A serving robot's lower column ends at the waist, and its upper frame must come off there. This part joins the two. The datum is the column's middle, with x to the robot's left and y to the rear.

- Below: four steel uprights, 19.05 mm square, centred at x ±70, y ±88, to be joined for good.
- Above: the upper frame's 100 mm square foot, with M5 clearance holes on a 72 mm square and two 6.2 mm locating holes at x ±36, y 0. It must return to the same place.
- A 20 mm threaded panel socket at (0, 68).
- A grommet for a 22 mm hole at (67, 54), for the speakers' lead.
- A speaker case, 90 x 40 mm, held by M4 screws at (±52, -78).
- The full tray adds 20 N m forward.
- The round cover leaves a radius of 155 mm.

A flat plate does this job, laser-cut from 4.76 mm S235, which welds straight to the uprights. At 176 x 212 mm it stands 8.5 mm past the uprights all round, which gives the fillet welds a ledge. Corners of 18 mm radius keep it within 131 mm of the middle, clear of the cover.

The frame's foot gets four M5 threads cut in the plate, so no nuts have to be held from below. Taken about the front pair of screws, the tray's 20 N m pulls the rear pair, 72 mm away, with about 280 N. Two reamed 5.98 mm seats take pressed 6 mm dowels, which bring the frame back to its place. Threads and seats are cut in one jig, so they agree with each other.

The socket's hole is 20.5 mm. A 56 mm bore in the middle and a 70 x 30 mm slot under the speakers complete the plate. It is painted with the column.

The part in build123d (millimetres):

```python
"""Waist plate."""

from build123d import *

SIDES = (1, -1)  # the robot's left (+x) comes first
PLATE = 4.76
DOWEL_SEAT = 5.98
PANEL_PLAY = 0.5
BASE_T = PLATE
BASE_Z = 70
BASE_TOP = BASE_Z + BASE_T
GROMMET_HOLE = 22
WAIST_Z = 745
WAIST_PLATE, WAIST_PLATE_R, WAIST_WINDOW = (176, 212), 18, (70, 30, -80)
WAIST_BORE, WAIST_GROMMET = 56, (67, 54)
WAIST_TOP = WAIST_Z + PLATE
WAIST_SOCKET_Y = 68
WAIST_SOCKET_D = 20
SPINE_HOLES = 72
PILLAR_L, DECK_T = 140, 2.28
DECK_Z = BASE_TOP + PILLAR_L
DECK_TOP = DECK_Z + DECK_T
EAR_L = 14
SENSOR_DROP = 30
CASES = {"Strip sensor": (120, 24, 15), "Card reader": (80, 56, 15), "Sonar unit": (70, 40, 18), "Voice module": (60, 45, 16), "Radio module": (40, 28, 12), "Fuse holder": (50, 24, 22),
         "Speaker": (90, 40, 46)}
MODULES = {"Strip sensor": Pos(0, -204, BASE_Z - SENSOR_DROP) * Rot(0, 180, 0), "Card reader": Pos(0, -122, BASE_Z - SENSOR_DROP) * Rot(180, 0, 0),
           "Sonar unit": Pos(-51, 236, DECK_TOP), "Voice module": Pos(51, 236, DECK_TOP),
           "Radio module": Pos(-103, 186, DECK_TOP) * Rot(0, 0, 90), "Fuse holder": Pos(103, 186, DECK_TOP) * Rot(0, 0, 90), "Speaker": Pos(0, WAIST_WINDOW[2] + 2, WAIST_TOP)}


def corners(length, width, x=0, y=0):
    """The four corners of a rectangular pattern about x, y."""
    return [(x + i * length / 2, y + j * width / 2) for i in SIDES for j in SIDES]


def plate(size, r, t, holes):
    """A flat plate with round corners and holes (x, y, diameter)."""
    with BuildPart() as piece:
        with BuildSketch():
            RectangleRounded(*size, r)
            for x, y, d in holes:
                with Locations((x, y)):
                    Circle(d / 2, mode=Mode.SUBTRACT)
        extrude(amount=t)
    return piece.part


def ears(name):
    """Where a module's two screws go."""
    return [MODULES[name] * Pos(s * (CASES[name][0] + EAR_L) / 2, 0, 0) for s in SIDES]


def plan(places):
    return [(at.position.X, at.position.Y) for at in places]


WAIST_DOWELS = [(s * SPINE_HOLES / 2, 0) for s in SIDES]
WAIST_THREADS = {5: corners(SPINE_HOLES, SPINE_HOLES), 4: plan(ears("Speaker"))}

holes = WAIST_THREADS | {DOWEL_SEAT: WAIST_DOWELS, WAIST_SOCKET_D + PANEL_PLAY: [(0, WAIST_SOCKET_Y)], GROMMET_HOLE: [WAIST_GROMMET], WAIST_BORE: [(0, 0)]}
with BuildPart() as waist:
    add(plate(WAIST_PLATE, WAIST_PLATE_R, PLATE, [(x, y, d) for d, spots in holes.items() for x, y in spots]))
    with BuildSketch(), Locations((0, WAIST_WINDOW[2])):
        SlotOverall(*WAIST_WINDOW[:2])
    extrude(amount=PLATE, mode=Mode.SUBTRACT)

result = waist.part
```
